In the nose pump of an underwater glider, this part takes the sea's push and hands it to a ball nut. Distances run from its wet end face.

- A rolling diaphragm made for an 86 mm piston covers the end face and rolls along the side as far as 46 mm.
- The diaphragm's clamp is held by an M5 screw on the axis, 5.7 mm of it in this part. Seawater can creep down that screw and must get no further.
- At 132 mm a guide disc bears on the back face. The ball nut follows: 36 mm body reaching 29 mm into the part, 58 mm flange, six M6 screws on a 47 mm circle at 0, 45, 135, 180, 225 and 315°, 13 mm deep.
- The ball screw ends in a 32 mm washer, which comes to 13 mm from the wet face.
- Thrust: 12.7 kN, and 15.7 kN at the drive's limit.
- Keep it light. 50 a year.

The part is a strut with a sealed end, so I turn it from 6061-T6 bar.

The head is 86 mm across for 50 mm, which covers the diaphragm's 46 mm of rolling, and its front edge is rounded 2 mm for the fabric. Behind that it tapers to a 58 mm neck, the size of the nut's flange.

A 35 mm bore clears the 32 mm washer. It stops 12 mm from the wet face, which leaves 1 mm to the washer at the end of travel. The M5 hole is blind: with its drill run-out it is 9.6 mm deep, and the point of the 4.2 mm drill goes 1.3 mm further, so 1.1 mm of metal keeps the sea out. The sea pushes on that spot with only about 30 N, which it bears easily.

The nut's body has a 36.06 mm seat, 30 mm deep. Between head and nut the outside is waisted to 44 mm to save weight. The thinnest ring there, 44 on 36.06 mm, has 499 mm², so 15.7 kN gives 31 MPa.

The part in build123d (millimetres):

```python
"""Piston."""

import math
from itertools import chain
from typing import NamedTuple
from build123d import *

class Arc(NamedTuple):
    """A point of a profile, reached on an arc that turns left if the radius is positive."""
    r: float
    z: float
    radius: float


class Bore(NamedTuple):
    """A hole from its mouth. kind: drill, flat (flat-bottomed), ream or tap; a blind hole's depth is that of its fit or thread; sink: across its countersink."""
    at: tuple
    way: tuple
    d: float
    depth: float
    kind: str = "drill"
    through: bool = False
    fine: float = 0
    sink: float = 0

    @property
    def pitch(self):
        return self.fine or COARSE[self.d]

    @property
    def pilot(self):
        """Diameter and depth of the drill that goes before a tap or a reamer."""
        d, beyond = (round(self.d - self.pitch, 2), 2 * self.pitch) if self.kind == "tap" else (round(self.d - (0.15 if self.d <= 13 else 0.25), 2), 1)
        return d, self.depth + (0 if self.through else beyond)


def sin(degrees):
    return math.sin(math.radians(degrees))


def cos(degrees):
    return math.cos(math.radians(degrees))


def polar(r, degrees):
    return r * cos(degrees), r * sin(degrees)


def holes(points, z, way, d, depth, kind="drill", through=False, fine=0, sink=0):
    """Like holes along z, with their mouths at that height."""
    return [Bore((x, y, z), (0, 0, way), d, depth, kind, through, fine, sink) for x, y in points]


UP, DOWN, CENTRE = 1, -1, [(0, 0)]
COARSE = {2.5: 0.45, 3: 0.5, 4: 0.7, 5: 0.8, 6: 1, 8: 1.25}  # ISO 261 pitches
LEAD_IN = 0.5
PISTON_R = 43
PISTON_L = 132
PISTON_NECK_R = 29
SKIRT_L = 50
CROWN_T = 12
GUIDE_T = 12
BALL_NUT_D = 36
BALL_NUT_L = 41
NUT_BOLTS = [polar(23.5, a) for a in (0, 45, 135, 180, 225, 315)]
PISTON_SEAT_Z = PISTON_L - BALL_NUT_L + GUIDE_T - 1
PISTON_BORE_R, PISTON_WAIST = 17.5, (87, 22, 40)
PISTON = [(0, 0), (PISTON_R - 2, 0), Arc(PISTON_R, 2, 2), (PISTON_R, SKIRT_L), (PISTON_NECK_R, SKIRT_L + 14), (PISTON_NECK_R, PISTON_L, LEAD_IN),
          (BALL_NUT_D / 2 + 0.03, PISTON_L, LEAD_IN), (BALL_NUT_D / 2 + 0.03, PISTON_SEAT_Z), (PISTON_BORE_R, PISTON_SEAT_Z), (PISTON_BORE_R, CROWN_T), (0, CROWN_T)]
PISTON_CROWN_TAP = holes(CENTRE, 0, UP, 5, 8, "tap")
PISTON_NUT_TAPS = holes(NUT_BOLTS, PISTON_L, DOWN, 6, 14.5, "tap")
HIGH = (Align.CENTER, Align.CENTER, Align.MAX)


def corners(profile):
    """A closed profile with its chamfers drawn out: a third number on a point is a chamfer."""
    points = []
    for before, point, after in zip(profile[-1:] + profile, profile, profile[1:] + profile[:1]):
        if isinstance(point, Arc) or len(point) == 2:
            points.append(point)
            continue
        for other in (before, after):
            share = point[2] / math.dist(point[:2], other[:2])
            points.append((point[0] + (other[0] - point[0]) * share, point[1] + (other[1] - point[1]) * share))
    return points


def half_section(profile):
    """The sketch of a turned piece, from its points (r, z)."""
    points = corners(profile)
    with BuildSketch(Plane.XZ) as sketch:
        with BuildLine():
            for start, end in zip(points[-1:] + points, points):
                if isinstance(end, Arc):
                    RadiusArc(start[:2], end[:2], -end.radius)
                else:
                    Line(start[:2], end)
        make_face()
    return sketch.sketch


def seats(*patterns):
    """A place at the mouth of each hole, with z pointing out of it."""
    return [Location(Plane(hole.at, z_dir=-Vector(hole.way))) for hole in chain(*patterns)]


def drill(*patterns):
    """Cuts holes into the part that is being built."""
    for hole in chain(*patterns):
        with Locations(*seats([hole])):
            Cylinder(hole.d / 2, hole.depth, align=HIGH, mode=Mode.SUBTRACT)
            if hole.kind in ("tap", "ream") and not hole.through:
                Cylinder(hole.pilot[0] / 2, hole.pilot[1], align=HIGH, mode=Mode.SUBTRACT)
            if hole.sink:
                Cone(0, hole.sink / 2, hole.sink / 2, align=HIGH, mode=Mode.SUBTRACT)


def cut_grooves(grooves):
    """Grooves round z, each by its middle, root radius and width."""
    for z, root, width in grooves:
        revolve(half_section([(root, z - width / 2), (root + 8, z - width / 2), (root + 8, z + width / 2), (root, z + width / 2)]), Axis.Z, mode=Mode.SUBTRACT)


def turned(profile, *patterns, grooves=()):
    """A turned piece with its grooves and holes."""
    with BuildPart() as piece:
        revolve(half_section(profile), Axis.Z)
        cut_grooves(grooves)
        drill(*patterns)
    return piece.part


result = turned(PISTON, PISTON_CROWN_TAP, PISTON_NUT_TAPS, grooves=[PISTON_WAIST])
```
